In a pantograph that scales hand motion down 8:1, this link carries the output ball that pushes the tool stage. A tie bar keeps it parallel to the hand lever.

Positions are from the axis of its pivot on the beam, heights from the beam's top face.

- **Pivot:** a 10.03 mm steel pin, to be held rigidly over a length of 10 mm. Its 1 mm collar rests on the beam's bearing.
- **Ball:** centre 28.1 mm ahead and 6 mm up. Its stud has a 5.97 mm shank that lies 10 to 20 mm behind the centre.
- **Ball's socket:** 14 mm diameter, reaching 2 mm behind the centre. The link tilts up to 32° against it.
- **Tie bar:** pivots 35 mm behind, on an M5 shoulder screw, 6 x 8 mm, whose head must clamp 6 mm of spacer and bearing. The bar's underside is 12 mm up.
- **Load:** 30 N on the hand knob against a stop gives 30 x 8 = 240 N on the ball, in any direction.
- Wiped with alcohol; must not shed particles.
- One per machine, 120 machines a year.

Three joints have to sit at exact distances in a flat space 12 mm high. I mill the link from 6061-T6 plate, 10 mm thick, which leaves 1 mm to the beam and 1 mm to the tie bar. Nickel plating gives a hard surface to wipe.

- **Pivot:** a 10 mm bore takes the pin as a press fit, with a chamfer to start it. The boss is 20 mm wide, so 5 mm stands on each side. An upward push on the ball bends this section most: 240 x 28.1 = 6,740 N·mm over 167 mm³ is 40 MPa, far below yield.
- **Ball end:** a 6 mm blind hole, 10 mm deep, takes the shank with retaining compound. It stops 3.1 mm short of the pivot bore. The nose is 11 mm wide and ends 8 mm from the socket, which leaves room to rock.
- **Tie end:** the M5 thread has a 6 mm seat, 2.5 mm deep. The shoulder enters only 2 mm, so the head clamps the bearing before the shoulder bottoms.

Between pivot and tail the link narrows to about 10 mm.

The part in CadQuery (millimetres):

```python
"""Inner link. The pivot's axis is x = y = 0, the beam's top face lies at z = 84, and ahead is -y."""

from math import cos, radians

import cadquery as cq

LEAD_IN = 0.4
SHOULDER_SEAT = (6, 2.5)
ROD_FROM = -18
ROD_DROP = 12.5
ROD_RISE = 68
ROD_LEGS = (56, 140, 38)
LEVER_END_Y = ROD_FROM - sum(length * cos(radians(slope)) for length, slope in zip(ROD_LEGS, (0, -ROD_DROP, ROD_RISE)))
RATIO = 8
LINK_L = 35
LINK_W = 14
LINK_BOSS = 20
LINK_Z = (85, 95)
BALL_Z = sum(LINK_Z) / 2
BALL_REACH = round(-LEVER_END_Y / RATIO, 1)
PIVOT_D = 10
BALL_SHANK = 6
BALL_STUD_Z = (-20, -10, -5)

end, nose, _ = (-BALL_REACH - z for z in BALL_STUD_Z)
half, wide = LINK_W / 2, LINK_BOSS / 2

# The right side of the link, from its nose to its tail
link_side = [(5.5, nose), (wide, -6), (wide, 6), (half - 2, 15), (half, LINK_L + half)]

inner = (
    cq.Workplane("XY", origin=(0, 0, LINK_Z[0]))
    .polyline(link_side + [(-x, y) for x, y in reversed(link_side)])
    .close()
    .extrude(LINK_Z[1] - LINK_Z[0])
)
inner = inner.edges("|Z").edges(
    cq.selectors.BoxSelector((-wide - 1, -7, LINK_Z[0]), (wide + 1, 16, LINK_Z[1]))
).fillet(8)
inner = inner.edges("|Z and >Y").fillet(half - 1)

# A fitting bore with a chamfer at its mouth
inner = inner.faces(">Z").workplane(origin=(0, 0, LINK_Z[1])).hole(PIVOT_D)
inner = inner.edges(cq.selectors.NearestToPointSelector((0, 0, LINK_Z[0]))).chamfer(LEAD_IN)

inner = (
    inner.faces(">Z")
    .workplane(origin=(0, LINK_L, LINK_Z[1]))
    .cboreHole(5, *SHOULDER_SEAT)
)

ball_shank = (
    cq.Workplane("XZ", origin=(0, nose, BALL_Z))
    .circle(BALL_SHANK / 2)
    .extrude(nose - end)
)
inner = inner.cut(ball_shank)

result = inner
```
